An exhausted gas box needs a roof that also carries a reactor.

Datum: back wall's outer face, on the centreline; x forward, y right.
- Walls: back at x 0, y −280 to 130; front at x 470, y −320 to 170.
- Reactor supports: two feet at x 453–473, each 40 wide, centred at y −296 and 130; a post of 30 at (28, 60).
- Lid jack: M16 stud at (95, 0), pushing down with 6 kN.
- Passing through: switch M12×1 at (130, −130); 10 mm hoses at (360, −280) and (382, −280); 15 mm sockets at (310, −160) and (290, −120); six M5 air fittings at x 240 to 320, y −280.
- Cable bundles cross at x 180, 260, 340 and 405. Hold all at the right, and all but the second at the left. Behind the back wall, hold the right gate's lines at (−14, −180) and (−14, 60), and the valve terminal's air hose at (−36, −240). Their ties may not pierce the box.
- 240 a year.

The jack decides the thickness. Across the box its 6 kN gives 6,000 × 95 × 375/470 = 455 N·m. Over a strip taken as 300 wide, a 10 mm plate sees about 91 MPa, well under the 235 MPa of S235. The same 10 mm takes every thread directly, without welded nuts.

The plate is laser-cut, drilled and tapped, and welded to the walls. Its front edge runs 5 past the front wall, so the supports' feet, which end at 473, stand fully on it.

Ties need holes, but holes over the box would leak. The plate therefore grows rims beyond the walls, at least 32 at the sides and 52 behind. Ten pairs of 6 mm holes lie in these rims, all outside the box. Hoses pass through close holes of 10.5, and sockets through 16.5.

The part in build123d (millimetres):

```python
"""Gas box roof. The back wall's outer face, the brief's x 0, is at x = 720 here; the plate's top is at z = 0."""

import math
from typing import NamedTuple
from build123d import *

UP = (0, 0, 1)
OUT = (1, 0, 0)
RIGHT = (0, 1, 0)
BOTH = (-1, 1)
CUT = Mode.SUBTRACT


def sin(angle):
    return math.sin(math.radians(angle))


def cos(angle):
    return math.cos(math.radians(angle))


def spot(x, y, z, way=UP):
    """A place whose z axis points that way; on an upright face its y axis points up."""
    return Plane((x, y, z), x_dir=OUT if way[2] else (-way[1], way[0], 0), z_dir=way).location


def each(outer, *inner):
    """Every inner place in every outer one."""
    return [a * b for a in outer for b in inner]


def oblong(u0, u1, v0, v1, r=0):
    return [(u0, v0, r), (u1, v0, r), (u1, v1, r), (u0, v1, r)]


JACK_X = 815
CLEVIS_THREAD = 16
SWITCH_THREAD = 12
PANEL_X = 1195
GAS_TOP = 675
SKIRT = 1190
BOX_BACK = 720
GAS_PLATE_T = 10
GAS_PLAN = [(SKIRT, 170), (BOX_BACK, 130), (BOX_BACK, -280), (SKIRT, -320)]
EXTRACT_SWITCH_AT = Pos(850, -130, GAS_TOP)
HOSE_D, HOSE_HOLES = 10, [(1080, -280), (1102, -280)]  # each gas hose has a close hole of its own in the roof
PILOT_THREAD, PILOT_PORTS = 5, [(960 + 16 * k, -280) for k in range(6)]  # tapped through the roof, for a push-in fitting on either side
PLUGS = {"M8": (11, 11, 30), "M12": (15, 15, 40), "M12 power": (18, 18, 46), "M17": (21, 21, 52), "M23": (28, 28, 64), "LC": (6, 9, 34), "heavy-duty": (73, 43, 60),  # wide, thick, long
         "D-sub 15": (39, 15, 34), "D-sub 37": (70, 15, 34), "D-sub 50": (86, 15, 34), "ring": (0, 0, 11), "screw": (0, 0, 2)}
SOCKET_RISE = 4


class Socket(NamedTuple):
    """The plug comes out of the mouth along z and its pins run along x; an angled plug's cable leaves along y."""
    by: str
    mouth: Location
    angled: bool = False
    rise: float = 0

    def size(self):
        return PLUGS.get(self.by) or PLUGS.get(self.by.rpartition(" ")[0], (0, 0, 0))

    def swivelled(self, angle):
        return self._replace(mouth=self.mouth * Rot(0, 0, angle))


def socket(by, at, out, leaves=None, row=None, rise=SOCKET_RISE):
    row = Vector(leaves).cross(Vector(out)) if leaves else row
    foot = Plane(at, x_dir=row, z_dir=out).location if row else spot(*at, out)
    return Socket(by, foot * Pos(0, 0, rise), bool(leaves), rise)


def seat(x, y, z, along, face=UP):
    """Where a bundle lies on a face: its x axis runs along the bundle, and its z axis points off the face."""
    return Plane((x, y, z), x_dir=along, z_dir=face).location


TIE = (6, 16)
BULKHEAD_PLAY = 1.5
LANES = (900, 980, 1060, 1125)
ROOF_RIMS = [oblong(865, 1160, -350, 218, 6), oblong(668, 800, -270, 120, 6)]
LEFT_RIM, ROOF_MIDDLE, RIGHT_RIM = ([seat(x, y, GAS_TOP, RIGHT) for x in LANES] for y in (-332, -10, 200))
REAR_RIM = [seat(x, y, GAS_TOP, RIGHT) for x, y in ((706, -180), (706, 60), (684, -240))]  # the right gate's lines twice; the terminal's air
ROOF_BULKHEADS = [socket(by, (x, y, 0), UP, RIGHT, rise=0) for by, x, y in (("M12 8", 1030, -160), ("M12 4", 1010, -120))]  # flow controllers, door switch


def outline(points):
    """A face from corners (u, v), or (u, v, radius) where the corner is round."""
    corners, runs = [Vector(*p[:2]) for p in points], []
    for k, point in enumerate(points):
        here = corners[k]
        back, ahead = (corners[k - 1] - here).normalized(), (corners[(k + 1) % len(points)] - here).normalized()
        radius, half = point[2] if len(point) > 2 else 0, back.get_angle(ahead) / 2
        reach = radius * cos(half) / sin(half)
        runs.append([here + back * reach, here + (back + ahead).normalized() * (radius / sin(half) - radius), here + ahead * reach] if radius else [here])
    edges = []
    for before, run in zip(runs[-1:] + runs, runs):
        if (run[0] - before[-1]).length > 1e-6:
            edges.append(Edge.make_line(before[-1], run[0]))
        if len(run) > 1:
            edges.append(Edge.make_three_point_arc(*run))
    return Face(Wire(edges))


def prism(points, start, end, plane=Plane.XY, mode=Mode.ADD):
    """Sketches the outline on the plane and extrudes it from start to end."""
    with BuildSketch(plane.offset(start), mode=Mode.PRIVATE) as sketch:
        add(outline(points))
    extrude(sketch.sketch, end - start, dir=plane.z_dir, mode=mode)


def rounds(d, start, end, *places, mode=Mode.ADD):
    """A cylinder from start to end along the z axis of each place, or of the origin."""
    with Locations(*places or [(0, 0)]), Locations((0, 0, (start + end) / 2)):
        Cylinder(d / 2, end - start, mode=mode)


def bore(d, start, end, *places):
    rounds(d, start, end, *places, mode=CUT)


def tie_holes(place, t, *seats, size=TIE):
    """A pair of holes at each seat, through a piece that is t thick and stands at the place."""
    bore(size[0], -t, 0, *each(each([place.inverse()], *seats), *[Pos(0, side * size[1] / 2) for side in BOTH]))


def bulkhead_holes(t, *some):
    for one in some:
        bore(one.size()[0] + BULKHEAD_PLAY, -t, 0, one.mouth)


with BuildPart() as roof:
    prism([(PANEL_X, GAS_PLAN[0][1], 3), *GAS_PLAN[1:3], (PANEL_X, GAS_PLAN[3][1], 3)], -GAS_PLATE_T, 0)
    for rim in ROOF_RIMS:
        prism(rim, -GAS_PLATE_T, 0)
    bore(CLEVIS_THREAD, -GAS_PLATE_T, 0, (JACK_X, 0))
    bore(SWITCH_THREAD, -GAS_PLATE_T, 0, Pos(0, 0, -GAS_TOP) * EXTRACT_SWITCH_AT)
    bore(HOSE_D + 0.5, -GAS_PLATE_T, 0, *HOSE_HOLES)
    bore(PILOT_THREAD, -GAS_PLATE_T, 0, *PILOT_PORTS)
    bulkhead_holes(GAS_PLATE_T, *ROOF_BULKHEADS)
    tie_holes(Pos(0, 0, GAS_TOP), GAS_PLATE_T, LEFT_RIM[0], *LEFT_RIM[2:], *RIGHT_RIM, *REAR_RIM)

result = roof.part
```
